- Job: long side member of a tracked robot's welded frame. Two lie at the bottom and two at the top.
- Datum: the member's mid-length.
- End members, 40 mm square, close both of its ends; their facing sides are 2,320 mm apart.
- Uprights, 40 mm square, meet it at -820, -247 and +247 mm. Two more stand on the end members at ±1,180 mm.
- Top members carry cross bearers; bottom members are welded beneath cross beams 60 mm wide.
- Load: 1 kN downward anywhere between uprights; the longest span is 933 mm.
- Outdoors, with wet grass and mud. The finished frame is baked in a coating oven.
- 80 a year.

The neighbours are 40 mm square, so a 40 × 40 tube gives flush faces that weld without packing. It is S235, which welds easily, sawn square to 2,320 mm.

The wall is 2 mm. With 1 kN in the middle of the 933 mm span, taken as simply supported, the moment is 1,000 × 933 / 4 = 233 N·m. The section modulus, with rounded corners, is about 3,470 mm³, so the stress is 67 MPa against a yield of 235.

Both ends are closed by welding. One 4 mm hole at mid-length, through one wall, lets hot air out during welding and baking. It is the only machining. In the frame it faces inward, away from thrown mud. Powder coating follows once the whole frame is welded.

The part in CadQuery (millimetres):

```python
"""Rail."""

import cadquery as cq


TUBE, TUBE_WALL = 40, 2
FRAME_L = 2400


def make_tube(length, width=TUBE, height=TUBE, wall=TUBE_WALL):
    outer = cq.Workplane("XY").box(length, width, height).edges("|X").fillet(2 * wall)
    inner = (
        cq.Workplane("XY")
        .box(length, width - 2 * wall, height - 2 * wall)
        .edges("|X")
        .fillet(wall)
    )
    return outer.cut(inner)


length = FRAME_L - 2 * TUBE

hole = cq.Workplane("XZ", origin=(0, -TUBE / 2, 0)).circle(2).extrude(-2 * TUBE_WALL)
tube = make_tube(length).cut(hole)

result = tube
```
